Hot sugar threads fly around the front of a stick holder, where a 12 mm spindle turns at 400 rpm. Close that front, and keep the spindle's seal in place: the seal is 21 mm across and lies flush in the aluminium body. The body's front face is 48 mm wide, centred on the spindle, and reaches from 13 mm below the axis to 37 above it. Outside the seal's seat it is solid for at least 10 mm behind. The spindle's mouth, where guests push in a paper stick, stands 4 mm ahead of that face. The front is wiped every day; 300 a year.

Anything that stands out at the front will collect floss, so the cover is flat and its screws are sunk. It is 3 mm aluminium 5052, laser cut, countersunk in a jig and powder coated. The countersink for an M3 head is 1.7 mm deep, which leaves metal below it.

At 3 mm the plate also ends 1 mm behind the spindle's mouth, so a guest's stick meets the mouth first.

The hole is 13 mm: half a millimetre clear around the turning spindle, yet covering 4 mm of the seal all round, so the seal cannot creep out. The plate covers the whole face, 48 by 50 mm.

Four screws sit 16 mm to each side of the axis, 5 below and 30 above it, in solid metal outside the seal's seat.

CAD program (FreeCAD, mm):

```python
"""Nose plate. The spindle's axis is y = z = 0, with z up; x runs back along it, and the body's front face lies at x = -107."""

import FreeCAD as App
import Part
from FreeCAD import Vector

CLEAR = {3: 3.4, 4: 4.5, 5: 5.5, 8: 8.5}
LINK_W = 48
LINK_TOP = 37
LINK_LOW = -21
NOSE_X = -110
NOSE_LOW = -12
CHIN_X = -86
NOSE_T = 3
NOSE_BOLTS = [(y, z) for y in (-16, 16) for z in (-5, 30)]
X = Vector(1, 0, 0)


def sunk(at, along, m, depth):
    """A clearance hole with the countersink of ISO 10642."""
    r, wide = CLEAR[m] / 2, 2.24 * m / 2
    countersink = Part.makeCone(wide, r, wide - r, at, along)
    return countersink.fuse(Part.makeCylinder(r, depth, at, along))


CHIN_Z = NOSE_LOW + (LINK_LOW - NOSE_LOW) * NOSE_T / (CHIN_X - NOSE_X)
NOSE_HOLES = [sunk(Vector(NOSE_X, y, z), X, 3, NOSE_T + 1) for y, z in NOSE_BOLTS]

plate = Part.makeBox(NOSE_T, LINK_W, LINK_TOP - CHIN_Z, Vector(NOSE_X, -LINK_W / 2, CHIN_Z))
plate = plate.makeFillet(1, [e for e in plate.Edges if e.BoundBox.XLength > NOSE_T / 2])
plate = plate.cut(Part.makeCylinder(13 / 2, NOSE_T + 2, Vector(NOSE_X - 1, 0, 0), X))
for hole in NOSE_HOLES:
    plate = plate.cut(hole)

result = plate
Part.show(result)
```
